- Keeps a gripper's aluminium finger from marking a polished steel shank, and stops the shank from slipping.
- Datum: the shank's axis. The shank is 21 mm across.
- The finger has a round groove of 11.4 mm radius about that axis when closed, 14 mm long. It opens at the finger's flat face, 9 mm from the axis.
- Nothing should stand out past that face, where it could catch a shank on its way in.
- Each finger presses with 50 N; the workpiece weighs 0.4 kg.
- The shank arrives wet with coolant and oil.
- It wears, so fitters must be able to replace it.
- 3,000 pieces a year.

Oil and coolant rule out natural rubber, so I mould the lining in NBR and glue it into the groove. A worn one is peeled off and replaced.

It is 1 mm thick, which puts its inner face at 10.4 mm radius. The shank's radius is 10.5 mm, so fully closed fingers would squeeze the rubber by 0.1 mm. On so thin a glued layer that takes well over 50 N, so the fingers stop just short of it. The lining's edges touch first, only 0.1 x (1 / cos 30° - 1) = 0.015 mm ahead of its middle; the rubber gives by that much, and the shank touches it over the whole face.

The arc is 60°. Its inner edges then lie 10.4 x cos 30° = 9.0 mm from the axis, level with the finger's flat face. A longer arc would stand out past it.

The lining fills the groove's 14 mm length. The pressure is 50 / (10.4 x 14) = 0.34 MPa, gentle on a polished surface. Oil on polished steel can bring rubber's friction down to 0.1. The two linings then hold 2 x 0.1 x 50 = 10 N against the workpiece's 4 N, which leaves 6 N for the arm's accelerations, or 15 m/s².

CAD program (FreeCAD, mm):

```python
"""Finger lining."""

import FreeCAD as App
import Part
from FreeCAD import Vector

JAW_H = 14
LINING_T, LINING_ARC, LINING_SQUEEZE = 1, 60, 0.1  # rubber in the fingers' grooves
PIN_D = 21

GROOVE_R = PIN_D / 2 + LINING_T - LINING_SQUEEZE

section = Part.Face(Part.makePolygon([
    Vector(GROOVE_R - LINING_T, 0, 0),
    Vector(GROOVE_R, 0, 0),
    Vector(GROOVE_R, 0, JAW_H),
    Vector(GROOVE_R - LINING_T, 0, JAW_H),
    Vector(GROOVE_R - LINING_T, 0, 0),
]))
lining = section.revolve(Vector(0, 0, 0), Vector(0, 0, 1), LINING_ARC)

result = lining
Part.show(result)
```
